A small toy robot drives on two of these, each pushed by a child on to a gearmotor's shaft. Positions run outward along the axle from the tyre's inner edge.

- Shaft: 5.4 mm round with two flats 3.7 mm apart, from −7.6 mm (the gearbox's face) to +1.4 mm.
- Body wall: outer face at −5.8 mm, with an 11 mm hole round the shaft.
- Tyre: rubber band, 67 mm outside, 62.2 mm bore, 14 mm wide. It must not walk off in turns.
- Torque: 0.04 N m in use, 0.17 N m stalled.
- Side push: 30 N inward at the hub's centre.
- Outward room: 30 mm.
- The outside should look like a chunky vehicle wheel; we can't paint.
- 200,000 a year, for dry rooms.

The wheel must carry torque through two small flats and go on by hand. I mould it in dark ABS along the axle, fed at the hub so that it comes out round.

The hub's flats are 3.6 mm apart, 0.1 mm tight on the shaft, over about 6.6 mm behind a lead-in. At stall they see roughly 10 MPa at their edges, which ABS stands. Two crush ribs on the round sides keep the wheel on. The flats end in a step at +1.4 mm, so a push goes into the shaft's end. The hub is 9.2 mm across and clears the wall's hole by 0.9 mm.

The rim is 63.6 mm across and stretches the tyre by 2%. A full lip outside and four tabs inside stop it walking; two slides form the bed between them. Ten webs tie the 1.3 mm rim to the hub. Blocks and fins on the face are styling. The 15 blocks' ends toward the hub have almost 5° of draft, so that they release from a mould that opens along the axle. With the foot of these ends at a radius of 24.6 mm instead of 24.1 mm, they would overhang the face by about 0.25 mm and lock in the mould.

CAD program (CadQuery, mm):

```python
"""Wheel."""

import math
import cadquery as cq

DRAFT = math.tan(math.radians(0.75))  # skins
RIB_DRAFT = math.tan(math.radians(0.6))  # ribs, posts and bores
FIT = 0.1  # round a pressed pin, between its crush ribs
CRUSH, CRUSH_R = 0.15, 0.5  # how far a crush rib stands into its mate, and its radius
WHEEL_R = 33.5
WHEEL_X = 43.8
TYRE_W, TYRE_T, TYRE_STRETCH = 14, 2.4, 0.7
RIM_R, RIM_WALL, RIM_LIP = WHEEL_R - TYRE_T + TYRE_STRETCH, 1.3, 1
RIM_TABS, RIM_TAB_ANGLE = 4, 24
WHEEL_BLOCKS = 15
WHEEL_FINS = 32
WHEEL_WEBS = 10
HUB_D, HUB_FROM = 9.2, -6.4
WHEEL_FACE = [(31.3, 15, 0), (30.3, 16.4, 2), (25, 17, 4), (21.6, 12.8, 0), (20.8, 14.2, 1.4), (17.6, 14.2, 1.4), (16.6, 13.5, 0), (14.5, 15.8, 6), (9.9, 17, 0), (9.7, 20, 0.5), (8.8, 20.05, 0), (8.6, 20.4, 0), (0, 20.6, 0)]
WHEEL_BACK = [(0, 19, 0), (8.2, 18.7, 0), (8.4, 15.7, 0), (13.7, 14.3, 5), (15.9, 11.9, 0), (19, 12.3, 6), (22.4, 11.2, 1), (25.7, 15.3, 2.5), (29.3, 14.9, 0.5), (30.2, 13, 0)]
WHEEL_BLOCK = [(31.2, 14.4, 0), (31.55, 14.4, 0), (30.8, 16.9, 2.4), (25.2, 17.5, 2), (24.2, 16.8, 0), (24.1, 15.6, 0), (29.6, 15.4, 0)]
WHEEL_FIN = [(9, 16.2, 0), (14, 15, 0), (16.2, 12.9, 0), (17.9, 12.9, 0), (16.6, 17.3, 7), (9, 19.8, 0)]
SHAFT_D, SHAFT_FLAT, SHAFT_OUT = 5.4, 3.7, 9  # the toy gearmotor's standard double-flat shaft
SHAFT_GRIP = 0.1  # of the wheel, across the flats
WALL = 1.8
BODY_X = 38
INSIDE_X = BODY_X - WALL


def outline(corners):
    """A closed profile in XZ of lines and arcs through corners (x, z, radius); the first corner is sharp."""
    points = [cq.Vector(c[0], c[1]) for c in corners]
    profile = cq.Workplane("XZ").moveTo(points[0].x, points[0].y)
    for a, b, c, corner in zip(points, points[1:], points[2:] + points[:1], corners[1:]):
        if len(corner) < 3 or not corner[2]:
            profile = profile.lineTo(b.x, b.y)
            continue
        into, out = (b - a).normalized(), (c - b).normalized()
        half = into.getAngle(out) / 2
        run = min(corner[2] * math.tan(half), 0.48 * (b - a).Length, 0.48 * (c - b).Length)
        first, last = b - into * run, b + out * run
        middle = b + (out - into).normalized() * (run * math.tan(half / 2))
        profile = profile.lineTo(first.x, first.y).threePointArc((middle.x, middle.y), (last.x, last.y))
    return profile.close()


def drafted(u0, u1, width, start, end, draft):
    """A bar along x at its size at height start, shrinking by the draft toward end; a negative draft lets it grow."""
    inset = draft * (end - start)
    return (
        cq.Workplane("XY", origin=((u0 + u1) / 2, 0, start))
        .rect(u1 - u0, width)
        .workplane(offset=end - start)
        .rect(u1 - u0 - 2 * inset, width - 2 * inset)
        .loft(ruled=True)
    )


def prism(corners, thickness):
    """Corners (x, z, corner radius) extruded evenly to both sides of XZ."""
    return outline(corners).extrude(thickness).translate((0, thickness / 2, 0))


def turned(corners, angle=360):
    """Corners (radius, z, corner radius) revolved about z."""
    return outline(corners).revolve(angle, (0, 0, 0), (0, 1, 0))


def ring(body, count, start=0):
    """Copies of a body, turned evenly about z."""
    shape = body.val()
    return cq.Workplane("XY").polarArray(0, start, 360, count).eachpoint(lambda loc: shape.moved(loc))


def crush_rib(at, high, low, lead_in):
    """A rib along z, whose centre lies CRUSH_R - CRUSH behind its mate's face. It keeps its height from high as far as a lead-in at low."""
    rib = turned([(0, low), (CRUSH_R - 0.35, low), (CRUSH_R - 0.02, low + lead_in), (CRUSH_R, high), (0, high)])
    return rib.translate((*at, 0))


hub, seat, lip = HUB_D / 2, INSIDE_X + SHAFT_OUT - WHEEL_X, RIM_R + RIM_LIP
rim = [(RIM_R - RIM_WALL, -RIM_LIP), (RIM_R - 0.05, -RIM_LIP), (RIM_R, 0), (RIM_R, TYRE_W), (lip, TYRE_W + 0.15), (lip, TYRE_W + RIM_LIP, 0.3)]
wheel = turned(rim + WHEEL_FACE + WHEEL_BACK)

# tabs that keep the tyre on
tab = turned([(RIM_R - 0.5, -RIM_LIP), (lip - 0.1, -RIM_LIP), (lip, 0), (RIM_R - 0.5, 0)], RIM_TAB_ANGLE)
wheel = wheel.union(ring(tab, RIM_TABS, -RIM_TAB_ANGLE / 2))

wheel = wheel.union(ring(turned(WHEEL_BLOCK, 180 / WHEEL_BLOCKS), WHEEL_BLOCKS, 2))

fin = prism(WHEEL_FIN, 2).intersect(drafted(5, 25, 1.1, 11, 21, DRAFT))
wheel = wheel.union(ring(fin, WHEEL_FINS))

wheel = wheel.union(turned([(0, HUB_FROM), (hub - 0.3, HUB_FROM), (hub, HUB_FROM + 0.3), (hub + 0.3, 19.5), (0, 19.5)]))

web = [(hub - 1, 1.5), (RIM_R - 1, 0), (RIM_R - 1, 14.2), (29.6, 15.6), (25.4, 16), (22, 12.1), (19, 13), (16.2, 12.7), (14, 15), (9, 16.3), (9, 19.4), (hub - 1, 19.4)]
wheel = wheel.union(ring(prism(web, 2).intersect(drafted(0, WHEEL_R, 1, -1, 20, -RIB_DRAFT)), WHEEL_WEBS, 2))

# the flats are tight on the shaft's over their whole length, and take the torque
bore = (
    cq.Workplane("XY", origin=(0, 0, HUB_FROM))
    .circle(SHAFT_D / 2 + FIT)
    .extrude(seat - HUB_FROM)
    .intersect(cq.Workplane("XY").box(SHAFT_FLAT - SHAFT_GRIP, HUB_D, 2 * HUB_D))
)
wheel = wheel.cut(bore)

for way in (1, -1):  # on its round sides, they keep the wheel on
    wheel = wheel.union(crush_rib((0, way * (SHAFT_D / 2 + CRUSH_R - CRUSH)), seat, HUB_FROM + 0.4, 1.2))

# lead-in and coring
wheel = wheel.cut(turned([(0, HUB_FROM), (SHAFT_D / 2 + 0.4, HUB_FROM), (1.75, HUB_FROM + 1.2), (1.45, 18.8), (0, 18.8)]))

result = wheel
```
